- Holds up one edge of a conveyor belt's returning lower run, so that it does not sag.
- Datum: the underside of that run. The belt is polyurethane, 2 mm thick, joined by a plastic hinge lacing, and moves at 0.3 m/s. It hangs free for 0.5 m on one side of the slide and 0.9 m on the other.
- The belt's edge runs 22 mm inside the conveyor's side plate, and may wander 3 mm.
- Three M5 screws come through the side plate from outside, 138 mm apart, 3 mm above the datum. They reach 14 mm past the plate's inner face.
- The belt's weight on it is 6 N at most.
- No grease; paper dust and damp cloths.
- 80 are needed a year.

A light belt that rubs all day wants a dry, smooth plastic. Acetal slides without grease, takes up little water, and holds a thread.

The section is an L. Its foot is 30 mm wide and 10 thick, with its top at the belt's underside, so it reaches 8 mm under the belt's edge. The back is 18 mm thick and stands 14 mm above the foot. That leaves 4 mm beside the belt for its wander, and keeps the 14 mm screws buried in plastic.

The L is milled from 25 mm acetal plate, as 27 m a year would not pay for an extrusion die. It is sawn to 340 mm, which takes in all three screws with 32 mm beyond the outer ones. Between its rounded ends the foot is flat for 330 mm, and there the load is only 6/(330·8) = 0.002 MPa, so wear is slow. The M5 holes are tapped straight into the back; no nut then stands near the belt.

The belt sags on either side of the slide, so with square ends its face and its lacing would drag over a sharp corner. The foot's top edge is therefore rounded to a radius of 5 mm at both ends.

The part in CadQuery (millimetres):

```python
"""Return slide. Holds up the edge of the belt's lower run

Drawn with y up and z along the belt. x = 0 lies against the side plate, and the belt's underside is at y = 10.
"""

import cadquery as cq

BELT_T = 2
DRUM_D = 60
DRUM_Z = 658
SLIDE_Z = 629
SLIDE_PITCH = 138
SLIDE, SLIDE_BACK = (340, 30, 10), (18, 24)
SLIDE_END_R = 5
SLIDE_SCREW_D = 5

SLIDE_LOW = DRUM_Z - DRUM_D / 2 - BELT_T - SLIDE[2]
SLIDE_BORES = [(SLIDE_Z - SLIDE_LOW, k * SLIDE_PITCH) for k in (-1, 0, 1)]

length, w, h = SLIDE
back, top = SLIDE_BACK

# Round the foot's top edge at both ends, where the sagging belt runs on and off
foot = (
    cq.Workplane("XY")
    .box(w, h, length, centered=(False, False, True))
    .edges("|X and >Y")
    .fillet(SLIDE_END_R)
)

slide = (
    cq.Workplane("XY")
    .box(back, top, length, centered=(False, False, True))
    .union(foot)
    .copyWorkplane(cq.Workplane("YZ"))
    .pushPoints(SLIDE_BORES)
    .circle(SLIDE_SCREW_D / 2)
    .cutBlind(back)
)

result = slide
```
